A suction gripper's body is a hollow bar, closed by a flat cap at each end. The joint between them must hold a vacuum. Datum: centre of the opening.
- Opening in the bar's end: 98 x 40 mm, corners of 6 mm.
- The bar's end face is milled flat, 130 x 60 mm.
- Four M5 screws at (±57, ±22) pull the cap on until metal meets metal; the cap is recessed for the seal, 106 x 52 mm with corners of 10 mm, 0.8 mm deep.
- Vacuum: 60 kPa below the air outside, with cardboard dust and a trace of oil from compressed air.
- The cap comes off now and then for cleaning.
- 600 a year.

A flat frame does this job, because both faces are flat and the cap sets the squeeze: its recess of 0.8 mm presses a 1 mm sheet by 0.2 mm, a fifth. It is cut on a steel-rule die from 1 mm sheet, which needs no mould for 600 a year. NBR stands the oil that compressed air carries.

The inside follows the opening, 98 x 40 mm with 6 mm corners, so no edge hangs into the hollow. The outside is 105 x 51 mm. That makes the frame 3.5 mm wide at the short ends and 5.5 mm along the long sides. The ends are the narrow place because the screws lie just beyond them: with 5.5 mm clearance holes at x = 57, the frame stops 1.75 mm short of their edge. So the screws pass outside the seal and need none of their own. The outer corners are rounded to 9.5 mm.

The part in FreeCAD (millimetres):

```python
"""Cap gasket."""

import FreeCAD as App
import Part
from FreeCAD import Vector


SUCTION_ROOM = (98, 40, 6)
GASKET, GASKET_CORNER = (105, 51, 1), 9.5


def slab(w, h, depth, corner):
    box = Part.makeBox(w, h, depth, Vector(-w / 2, -h / 2, 0))
    upright = [e for e in box.Edges if e.BoundBox.ZLength > depth / 2]
    return box.makeFillet(corner, upright)


def make_cap_gasket():
    gasket = slab(*GASKET, GASKET_CORNER)
    return gasket.cut(slab(*SUCTION_ROOM[:2], GASKET[2], SUCTION_ROOM[2]))


result = make_cap_gasket()
Part.show(result)
```
